A small robot's tail rests on a loose 12 mm steel ball. The socket over that ball passes the tail's weight to the housing. Datum: the ball's centre, z up.

- Let the ball roll in any direction at 0.2 m/s, dry, among dust and hair.
- Load: about 1.3 N while driving, 45 N when a pet leans on the tail.
- Housing: a flat ceiling at z = 7.5 in a recess 16 x 28.8 mm, long in y, with screw pilots at y = ±11.
- A retaining ring closes the recess from below at z = 0. Its two posts, 6.2 mm across, rise to z = 6 under the pilots, and the same screws pass through them.
- 30,000 a year.

Acetal is the usual choice against dry steel: low friction, little wear, and cheap to mould. The piece is a cup with two thin ears. Its bore is 12.3 mm at the roof and widens with its draft to 12.43 mm at the mouth, where the ball is widest, so the ball has 0.21 mm a side in the socket, which leaves room for fine dust. The ball's crown runs against a flat roof, 1.5 mm thick, which lies against the housing's ceiling, so the roof is squeezed and not bent.

Contact at a point is the price. With a = (3FR / 4E*)^(1/3) and E* = 3.2 GPa, the mean pressure is about 28 MPa while driving, but 90 MPa at 45 N. A heavy paw may leave a shallow dimple, in which the ball can still turn.

The ears are 1.5 mm thick and lie between ceiling and posts, so the ring's screws hold both pieces. A 1 mm fillet rounds the corner of the bore.

The part in CadQuery (millimetres):

```python
"""Ball socket."""

import math
import cadquery as cq

THIN = 1.5  # inner walls
DRAFT = 0.6
CLEAR = 2.3
BALL_D = 12
BALL_SCREW_Y = 11
BALL_PLAY = 0.15


def slope(degrees):
    return math.tan(math.radians(degrees))


def sides(x, y):
    return [(x, -y), (x, y)]


top, bore = BALL_D / 2 + THIN, BALL_D + 2 * BALL_PLAY
outer = bore + 2 * THIN - 0.2

cup = (
    cq.Workplane("XZ")
    .polyline(
        [
            (0, top),
            (outer / 2 + top * slope(DRAFT), top),
            (outer / 2, 0),
            (bore / 2 + BALL_D / 2 * slope(DRAFT), 0),
            (bore / 2, BALL_D / 2),
            (0, BALL_D / 2),
        ]
    )
    .close()
    .revolve(360, (0, 0, 0), (0, 1, 0))
    .edges(cq.selectors.RadiusNthSelector(0))
    .fillet(1)
)

ears = (
    cq.Workplane("XY")
    .workplane(offset=top)
    .slot2D(2 * BALL_SCREW_Y + 5.6, 5.6, 90)
    .extrude(-THIN, taper=1)
)

screws = (
    cq.Workplane("XY")
    .pushPoints(sides(0, BALL_SCREW_Y))
    .circle(CLEAR / 2)
    .extrude(top)
)

result = cup.union(ears).cut(screws)
```
